- Carries the front flange of a small whistle from the valve block behind it, parallel to the tube.
- Datum: the block's front face. The block has a socket of 3.05 mm, 1.2 deep, for a joint that is never undone.
- The flange is 2.0 mm thick and its outer face is 26.9 mm in front. It has a 2.5 mm hole on this part's axis.
- The whistle's tube is soldered into the flange 10.3 mm above the axis, and its rear end slips over a round plug on the block.
- One screw, turned from the front, must release the flange for adjusting the sound, and the flange must return to the same place.
- A 1.0 mm valve stem runs parallel, 4.4 mm above the axis, and must stay free.
- Allow 5 N sideways from a hand at the flange.
- Yearly need: 36.

The flange has to come back to the same spot, so I give it a shoulder and a spigot and leave the screw only to clamp. The tube on its plug keeps the flange from turning about the spigot. A brass rod, 4.6 mm thick and 24.9 mm between shoulders, sets the distance. It clears the valve stem by 1.6 mm.

The front spigot is 2.46 mm in the 2.5 mm hole. It ends 0.1 mm below the flange's face, so the screw's head presses on the flange and not on the spigot. An M1.6 thread, 4.5 mm deep, leaves 0.43 mm of wall round it.

At the back a 3.0 mm spigot, 1 mm long, is soldered into the socket, and brass takes solder well. With 5 N at the flange's middle the moment is 5 x 25.9 = 130 N mm. That is 49 MPa in the spigot even if the shoulder gives no help. The solder is the weaker place: round the spigot alone it carries 130 / (3.14 x 1.5² x 1) = 18 MPa in shear, and soft solder breaks at about 30 MPa. It holds, and solder under the shoulder adds to that.

The part in build123d (millimetres):

```python
"""Whistle tie, along z from the flange's outer face at z = 0 to the block's front face at z = 26.9."""

from math import dist
from build123d import *

PLAY = 0.04
SHAKE = 0.1
SCREW = 1.6
PITCH = {1.6: 0.35, 2: 0.4, 2.5: 0.45, 3: 0.5}
FLANGE_Y = -20.4
FLANGE_T = 2.0
CHEST_Y = (6.5, 18.5)
Z = Vector(0, 0, 1)


def outline(plane, *points, corner=0):
    """A closed outline; a third value on a point is the radius of the arc that leads to it."""
    with BuildSketch(plane) as sketch:
        with BuildLine():
            for a, b in zip(points, points[1:] + points[:1]):
                if len(b) > 2:
                    RadiusArc(a[:2], b[:2], b[2])
                elif dist(a[:2], b) > 1e-6:
                    Line(a[:2], b)
        make_face()
        if corner:
            fillet(sketch.vertices(), corner)
    return sketch.sketch


def stepped(start, *steps, bore=0, lead=0.1):
    """Half section of a turned piece along z; steps are (diameter, where it ends), and outer edges get a lead-in."""
    points, z = [(bore / 2, start)], start
    widths = [bore, *(d for d, _ in steps), bore]
    for before, (d, end), after in zip(widths, steps, widths[2:]):
        c = min(lead, (end - z) / 3)
        points += [(d / 2 - c, z), (d / 2, z + c)] if d - before > 4 * c else [(d / 2, z)]
        points += [(d / 2, end - c), (d / 2 - c, end)] if d - after > 4 * c else [(d / 2, end)]
        z = end
    return outline(Plane.XZ, *points, (bore / 2, z))


def peg(d, at, along, length, mode=Mode.ADD):
    add(Solid.make_cylinder(d / 2, length, Plane(at, z_dir=along)), mode=mode)


def bore(d, at, along, depth):
    peg(d, at, along, depth, Mode.SUBTRACT)


def tap(d, at, along, depth):
    """A blind thread with its core hole running on."""
    bore(d, at, along, depth)
    bore(d - PITCH[d], at, along, depth + 2 * PITCH[d])


length = CHEST_Y[0] - FLANGE_Y
with BuildPart() as p:
    revolve(stepped(SHAKE, (2.5 - PLAY, FLANGE_T), (4.6, length), (3, length + 1)), Axis.Z)
    tap(SCREW, (0, 0, SHAKE), Z, 4.5)

result = p.part
```
